A seam welder's lower wheel, 200 mm across and 16 thick, idles in a water bath and passes 21 kA at a tenth duty, or 9.6 kA at half duty, and 7.85 kN down into a copper bar 150 wide; one housing must carry, cool and connect it, 30 a year. Taking z from the bar's top, y from the axle towards the column and x from the centre plane, the axle lies at z 147 with 45 mm journals, its wheel, collar and nut fill 31.8 mm between the bearings, and two caps 26 wide take M8 screws at x ±29, y ±49. The bar starts at y -15 and takes screws in 16 mm insulating bushes at x ±57, y 83 and 178; water enters by G1/8 on the left at y 30, z 60, and leaves by G3/8 behind at x 23, z 52, wetting the wheel by about 50 mm but not the greased journals.

Bath, bearings and conductor are one body, so the current crosses no joint between journal and bar. The hollow calls for a core, and thirty a year suit sand casting. Brass CC754S conducts and withstands the water. The outside, bores and sole are then machined.

The bearings are open half-bores at the top edge, so the wheel lifts out once the caps are off. Each is 26 mm long and bears 3,925 / (45 x 26) = 3.4 MPa. 

The walls are 8 mm thick and clear the wheel by at least 4 mm. An overflow stands in a rear corner with its rim at z 100: the wheel dips 53 mm, and the journals stay 24 mm above the water. 

The sole reaches forward past the axle, so the wheel's force lands on it. The foot widens to 150 mm to put the screws outside the bath, and a 16 mm rib ties it to the rear wall.

The part in CadQuery (millimetres):

```python
"""Lower trough. Carries the axle, takes the current to the lower bar and holds the bath that cools wheel and bearings; its outside is machined all over."""

import cadquery as cq

SIDES = (1, -1)


def span(width, middle=0):
    return middle - width / 2, middle + width / 2


def corners(a, b):
    return [(i * a / 2, j * b / 2) for i in SIDES for j in SIDES]


T19 = 19.05
LAMINATE = 3
PITCH = {8: 1.25}
G18, G38 = 9.73, 16.66  # ISO 228
PIPE_DRILL = {G38: 15.5}
POINT, TAP_RUN_OUT = 0.3, 3  # a drill's point in diameters; the core hole beyond a thread in pitches
PORT = {G18: 10, G38: 14}  # thread of a port
INS_BUSH_D = 16
KNEE_TOP_Z = 629
WHEEL_GAP = 4
WHEEL_Z = 1027
WHEEL_D = 250
LOWER_WHEEL_D = 200
AXLE_Z = WHEEL_Z - WHEEL_D / 2 - WHEEL_GAP - LOWER_WHEEL_D / 2
TROUGH_Z = KNEE_TOP_Z + LAMINATE + T19
TROUGH_H, TROUGH_W, TROUGH_Y, TROUGH_WALL, TROUGH_FLOOR, TROUGH_CHIN = AXLE_Z - TROUGH_Z, 84, (-112, 114), 8, 41, (77, -26, -18)
TROUGH_FOOT_Y, TROUGH_FOOT_T, TROUGH_RIB = (56, 203), 22, (16, 186, 52)
TROUGH_SCREWS = [(s * 57, y) for s in SIDES for y in (83, 178)]
TROUGH_DRAIN = (23, TROUGH_Y[1], 52)
WEIR, WEIR_D, WEIR_CORNER = (TROUGH_DRAIN[0], 88, 100), 15, (12, 76)  # the overflow: the wheel dips 53 into the bath, and the journals stay 24 above it
BATH_PORT = (-TROUGH_W / 2, 30, 60)
AXLE_D = 45
WHEEL_ROOM = 32
AXLE_CAP_L = 120
AXLE_CAP_PITCH = 98
AXLE_CAP_THREAD_L = 20
AXLE_CAP_W = (TROUGH_W - WHEEL_ROOM) / 2
AXLE_CAP_X = (WHEEL_ROOM + AXLE_CAP_W) / 2
BAR_W = 150


def drill(d, depth, places):
    return places.circle(d / 2).extrude(-depth)


def blind(d, depth, places):
    """A hole that ends in the drill's point."""
    bit = (
        cq.Workplane("XZ")
        .polyline([(0, 0), (d / 2, 0), (d / 2, -depth), (0, -depth - POINT * d)])
        .close()
        .revolve(360, (0, 0, 0), (0, 1, 0))
        .val()
    )
    return places.eachpoint(lambda loc: bit.moved(loc), True)


def tap_drill(d):
    return PIPE_DRILL.get(d) or round(d - PITCH[d] + 0.01, 1)


def on_top(points, z):
    return cq.Workplane("XY", origin=(0, 0, z)).pushPoints(points)


def outline(points):
    """A closed sketch through (u, v) or (u, v, corner radius)."""
    sketch = cq.Sketch().polygon([p[:2] for p in points + points[:1]])
    for u, v, radius in [p for p in points if len(p) == 3 and p[2]]:
        sketch = sketch.reset().vertices(cq.selectors.NearestToPointSelector((u, v, 0))).fillet(radius)
    return sketch.reset()


def oblong(u, v, radius=0):
    return [(u[0], v[0], radius), (u[1], v[0], radius), (u[1], v[1], radius), (u[0], v[1], radius)]


def along_x(points, x):
    return cq.Workplane("YZ", origin=(x[0], 0, 0)).placeSketch(outline(points)).extrude(x[1] - x[0])


def along_z(points, z):
    return cq.Workplane("XY", origin=(0, 0, z[0])).placeSketch(outline(points)).extrude(z[1] - z[0])


def trough_views():
    """Its body and its rib, from the side."""
    (front, rear), (chin_z, chin_y, toe_y), (_, rib_y, rib_z), heel = TROUGH_Y, TROUGH_CHIN, TROUGH_RIB, TROUGH_FOOT_Y[1]
    body = [(front, TROUGH_H), (front, chin_z), (chin_y, TROUGH_FOOT_T - 2, 12), (toe_y, 0), (rear, 0), (rear, TROUGH_H)]
    return body, [(0, 0), (heel, 0), (heel, TROUGH_FOOT_T), (rib_y, TROUGH_FOOT_T, 10), (rib_y, rib_z), (rear, TROUGH_H - 4, 10), (rear, TROUGH_H), (0, TROUGH_H)]


def trough_room(top):
    """The cored hollow: it narrows to the wheel's room between the two bearings, and leaves the overflow standing in a rear corner."""
    (front, rear), chin_z = TROUGH_Y, TROUGH_CHIN[0]
    room = along_x([(front + TROUGH_WALL, top), (front + TROUGH_WALL, chin_z + 5, 8), (-42, TROUGH_FLOOR, 8), (rear - TROUGH_WALL, TROUGH_FLOOR - 4, 5), (rear - TROUGH_WALL, top)], span(TROUGH_W - 2 * TROUGH_WALL))
    for s in SIDES:
        room = room.cut(along_x(oblong(span(AXLE_CAP_L), (chin_z, 2 * top), 8), span(AXLE_CAP_W, s * AXLE_CAP_X)))
    room = room.faces("<X or >X").edges("not >Z").fillet(3)
    room = room.cut(along_z(oblong((WEIR_CORNER[0], TROUGH_W), (WEIR_CORNER[1], 2 * rear), 8), (0, WEIR[2])))

    # where the overflow meets the floor and the walls; its own rim stays sharp
    x, y = TROUGH_W / 2 - TROUGH_WALL, rear - TROUGH_WALL
    overflow = cq.selectors.BoxSelector((WEIR_CORNER[0] - 1, WEIR_CORNER[1] - 1, 0), (x + 1, y + 1, WEIR[2] + 1), boundingbox=True)
    return (
        room.edges(overflow)
        .filter(lambda e: e.Center().z < TROUGH_FLOOR + 4 or e.Center().x > x - 2 or e.Center().y > y - 2)
        .fillet(2.5)
    )


(body, rib), (toe, heel) = trough_views(), TROUGH_FOOT_Y
foot = [(TROUGH_W / 2, toe - 30, 0), (TROUGH_W / 2, toe, 20), (BAR_W / 2, toe, 3), (BAR_W / 2, heel, 3)]
cap_screws = on_top(corners(2 * AXLE_CAP_X, AXLE_CAP_PITCH), TROUGH_H)
drain = cq.Workplane("ZX", origin=TROUGH_DRAIN)

result = (
    along_x(body, span(TROUGH_W))
    .union(along_x([(toe, 0), (heel, 0), (heel, TROUGH_FOOT_T), (TROUGH_Y[1], TROUGH_FOOT_T, 10), (TROUGH_Y[1], TROUGH_FLOOR), (toe, TROUGH_FLOOR)], span(TROUGH_W)))
    .union(along_z(foot + [(-u, v, r) for u, v, r in foot[::-1]], (0, TROUGH_FOOT_T)))
    .union(along_x(rib, span(TROUGH_RIB[0])))
    .cut(trough_room(TROUGH_H))
    .cut(drill(AXLE_D, TROUGH_W, cq.Workplane("YZ", origin=(TROUGH_W / 2, 0, TROUGH_H))))
    .cut(blind(tap_drill(8), AXLE_CAP_THREAD_L + TAP_RUN_OUT * PITCH[8], cap_screws))
    .cut(drill(8, AXLE_CAP_THREAD_L, cap_screws))
    .cut(drill(INS_BUSH_D, TROUGH_FOOT_T, on_top(TROUGH_SCREWS, TROUGH_FOOT_T)))
    .cut(blind(tap_drill(G38), TROUGH_Y[1] - WEIR[1], drain))
    .cut(drill(G38, PORT[G38], drain))
    .cut(blind(WEIR_D, WEIR[2] - TROUGH_DRAIN[2], cq.Workplane("XY", origin=WEIR)))
    .cut(cq.Workplane("YZ", origin=BATH_PORT).circle(G18 / 2).extrude(PORT[G18]))
)
```
